- In a hand-pumped hydraulic jack, this part ties the rear of the pump lever down to the base. It rocks, so that the plunger can move straight.
- Datum: the lower pin, 8 mm, through a cast lug on the base. The lug is 6.4 mm thick at the pin and 7.1 mm thick 10 mm lower. It ends 11 mm above the pin and 11 mm behind it.
- Upper pin: 8 mm, 65.6 mm from the lower one, in a yoke with 12.6 mm between its ears.
- Motion: it leans forward by 3.5° with the lever down and 8.7° with it raised. At 8.7° it must meet the pump barrel and so end the upstroke. The barrel's flat is 16.5 mm ahead of the datum, and its top edge 55 mm above.
- Load: 7.5 kN of tension at worst, repeated at every pump stroke.
- Damp air, oil and grease.
- Quantity: 4,000 a year.

This is a tension link that must straddle a lug at one end and fit inside a yoke at the other. One piece of 2 mm S355, laser-cut and folded into a channel, does both: 8 mm inside for the lug, and 12 mm outside for the 12.6 mm yoke. The 8.1 mm pin holes are drilled after folding, so they line up across both sides.

The ends are 20 mm across. Beside the holes that gives 7,500 N / (2 x 2 x 11.9 mm) = 158 MPa, and the pins bear at 7,500 / (2 x 2 x 8) = 234 MPa.

Between the ends the front edge runs 8 mm ahead of the line through the pins. At 8.7° of lean the barrel's top edge is just that far from the line, so this edge is the stop.

The web that joins the sides is at the back, away from the barrel. It starts 14 mm above the lower pin, because lower down it would strike the lug. The link is painted against damp.

The model, in FreeCAD:

```python
"""Link. A folded channel that straddles the base's lug; the origin is its lower pin."""

import math
import FreeCAD as App
import Part
from FreeCAD import Vector

base_h = 42
washer_t = 1.5
barrel_h = 40
barrel_z = base_h + washer_t
barrel_top = barrel_z + barrel_h
pivot_hole = 8.1
pivot_pitch = 22
lug_y = 26
lug_z = 28
fold_r, fold_t, link_r, link_end, link_w, link_web_gap = 3, 2, 8, 10, 12, 14
ear_r = 10
link_len = math.hypot(lug_y - pivot_pitch, barrel_top + ear_r - lug_z)


def cross_holes(normal, d, *places):
    """Through holes square to a plane of the piece in hand."""
    return [Part.makeCylinder(d / 2, 200, place - normal * 100, normal) for place in places]


def folded_block(width, depth, height, r):
    """A block from y = 0 to depth, its two upright edges at the back rounded."""
    block = Part.makeBox(width, depth, height, Vector(-width / 2, 0, link_web_gap))
    edges = [e for e in block.Edges
             if abs(e.CenterOfMass.y - depth) < 1e-4 and e.BoundBox.ZLength > height / 2]
    return block.makeFillet(r, edges)


back = link_r + fold_r + fold_t

# Side plates: straight flanks that run into the round ends
x = -link_w / 2
neck = math.sqrt(link_end**2 - link_r**2)
p1 = Vector(x, link_r, neck)
p2 = Vector(x, link_r, link_len - neck)
p3 = Vector(x, -link_r, link_len - neck)
p4 = Vector(x, -link_r, neck)
outline = Part.Wire([
    Part.LineSegment(p1, p2).toShape(),
    Part.Arc(p2, Vector(x, 0, link_len + link_end), p3).toShape(),
    Part.LineSegment(p3, p4).toShape(),
    Part.Arc(p4, Vector(x, 0, -link_end), p1).toShape(),
])
link = Part.Face(outline).extrude(Vector(link_w, 0, 0))
gap_w = link_w - 2 * fold_t
link = link.cut(Part.makeBox(gap_w, 2 * link_end, 3 * link_len,
                             Vector(-gap_w / 2, -link_end, -1.5 * link_len)))

# Folded web
web_h = link_len - 2 * link_web_gap
web = folded_block(link_w, back, web_h, fold_r + fold_t)
web = web.cut(folded_block(gap_w, back - fold_t, web_h, fold_r))
link = link.fuse(web).removeSplitter()

link = link.cut(cross_holes(Vector(1, 0, 0), pivot_hole, Vector(0, 0, 0), Vector(0, 0, link_len)))

result = link
Part.show(result)
```
